Four greased needle bearings for 10 mm journals, set at right angles in one plane, meet on this piece, which links two yokes of a steering joint and rocks by up to 30 degrees each way. From its centre, each bearing's mouth is 11.5 mm out, its needles are centred at 15.4 mm, and its flat floor, at 18.5 mm, must locate the piece; a rubber seal with a 14 mm base and a 0.6 mm chamfer in its bore fills the space below each mouth and has to be 2.5 mm high when squeezed. The worst load is 3,750 N across each journal, the needles run directly on it, and 40,000 are wanted a year.

Needles need a hard track, while the arms need a tough core. That points to 16MnCr5, forged with the parting through all four arms, then turned, case-hardened and ground on the trunnions.

The shoulders lie 9 mm from the centre, which leaves the seals their 2.5 mm. The body is a 23 mm ball cut to 18 mm square and 15 mm thick, so each shoulder is a flat 14.3 mm across and carries the whole base of its seal.

The load acts 15.4 − 9 = 6.4 mm from the shoulder. Bending there is 3,750 × 6.4 / (π × 10³ / 32) = 244 MPa, and a 0.6 mm root radius eases the corner and fits the seal's chamfer. The ends have only a 0.5 mm chamfer, which leaves 64 mm² to bear on each floor.

The model, in OpenSCAD:

```openscad
// Cross.

$fn = 96;

CUP_TOP = 20;
FLOOR = 1.5;

// the cross's body
BALL_R = 11.5;
CROSS_T = 15;
SHOULDER = 9;

TRUNNION_D = 10;
TRUNNION_END = CUP_TOP - FLOOR;
TRUNNION_EDGE = 0.5;
ROOT_R = 0.6;

module body() {
    intersection() {
        sphere(r = BALL_R);
        cube([2 * SHOULDER, 2 * SHOULDER, CROSS_T], center = true);
    }
}

// From the centre out along +z, with the root fillet and the end chamfer
module trunnion() {
    r = TRUNNION_D / 2;
    rotate_extrude()
        polygon(concat(
            [[0, 0], [r + ROOT_R, 0]],
            [for (a = [270 : -7.5 : 180])
                [r + ROOT_R + ROOT_R * cos(a), SHOULDER + ROOT_R + ROOT_R * sin(a)]],
            [[r, TRUNNION_END - TRUNNION_EDGE],
             [r - TRUNNION_EDGE, TRUNNION_END],
             [0, TRUNNION_END]]
        ));
}

module cross_part() {
    union() {
        body();
        for (a = [0 : 90 : 270])
            rotate([90, 0, a]) trunnion();
    }
}

cross_part();
```
